When an autosampler's needle leaves a vial, cap friction tries to lift the glass. This part sits on two sprung rods and keeps the vial down. Dimensions are from the needle's axis.

- Rods: 6.35 diameter, parallel to the needle, 12.7 to each side. They must be held firmly and be removable.
- The needle's sleeve, 3.2 in diameter, runs down the axis. Needle and sleeve are fitted from the front.
- Vial: 8 outside, 5.9 bore, upright under the needle. Its neighbours stand 9.37 to each side, with rims at the same height.
- Raised, the part must clear the rims by at least 4. A fixed block 14.5 above the rims limits it upward.
- Springs press it down with 15 N on the rim. In a jam, the needle can pull the vial up against it with 138 N.
- Solvent drips on it.
- Yearly need: 300.

It must press on one rim and miss the two beside it. A nose 8.6 wide does that: its side is 4.3 from the axis, and the next vial begins at 5.4. The nose is 4 high, which keeps the wider body above the neighbouring rims when the foot is down.

The body is 37 × 16 × 5.5 and spans both rods. With the nose it is 9.5 high, so the raised foot clears the rims by 4.8 and the block above by 0.2.

A slot 3.5 wide runs from the axis to the front. The sleeve passes with 0.15 each side, and the needle can be fitted without taking the foot off. The rest of the rim still bears on the nose.

The rod holes are 6.4 with a lead-in on top. Two M3 screws at right angles, from the front and the side, hold each rod. I mill it from 303 stainless, which stands solvent and takes the 138 N easily.

The model, in FreeCAD:

```python
"""Stripper foot. Lands on the vial's rim and holds it down while the needle withdraws."""

import FreeCAD as App
import Part
from FreeCAD import Vector

ROD_D = 6.35
ROD_X = 12.7
GUIDE_SLOT = 3.5
SHOE = (37, 16)
SHOE_H = 5.5
NOSE = (8.6, 13)
NOSE_H = 4
LEAD_IN = 0.3


def block(size, height, z):
    """A box centred on the z axis, standing on the given z."""
    return Part.makeBox(*size, height, Vector(-size[0] / 2, -size[1] / 2, z))


def lead_in(d):
    """The chamfer at a bore's mouth, from z = 0 downward."""
    depth = LEAD_IN + 0.2
    return Part.makeCone(d / 2 - 0.2, d / 2 + LEAD_IN, depth, Vector(0, 0, -depth))


def needle_slot(length):
    """The slot through which the needle's sleeve runs; it is open to the front."""
    r = GUIDE_SLOT / 2
    left, right = Vector(-r, 0, 0), Vector(r, 0, 0)
    end = Part.Arc(right, Vector(0, r, 0), left).toShape()
    sides = Part.makePolygon([left, Vector(-r, -length, 0), Vector(r, -length, 0), right])
    return Part.Face(Part.Wire([end] + sides.Edges))


ROD_HOLE = ROD_D + 0.05

foot = block(SHOE, SHOE_H, 0).fuse(block(NOSE, NOSE_H, -NOSE_H)).removeSplitter()

slot = needle_slot(SHOE[1]).translated(Vector(0, 0, -SHOE_H))
foot = foot.cut(slot.extrude(Vector(0, 0, 2 * SHOE_H)))

for side in (-1, 1):
    x = side * ROD_X
    foot = foot.cut(Part.makeCylinder(ROD_HOLE / 2, 2 * SHOE_H, Vector(x, 0, -SHOE_H)))
    foot = foot.cut(lead_in(ROD_HOLE).translated(Vector(x, 0, SHOE_H)))
    for way in (Vector(0, -1, 0), Vector(side, 0, 0)):
        foot = foot.cut(Part.makeCylinder(1.5, SHOE[1], Vector(x, 0, SHOE_H / 2), way))

result = foot.removeSplitter()
Part.show(result)
```
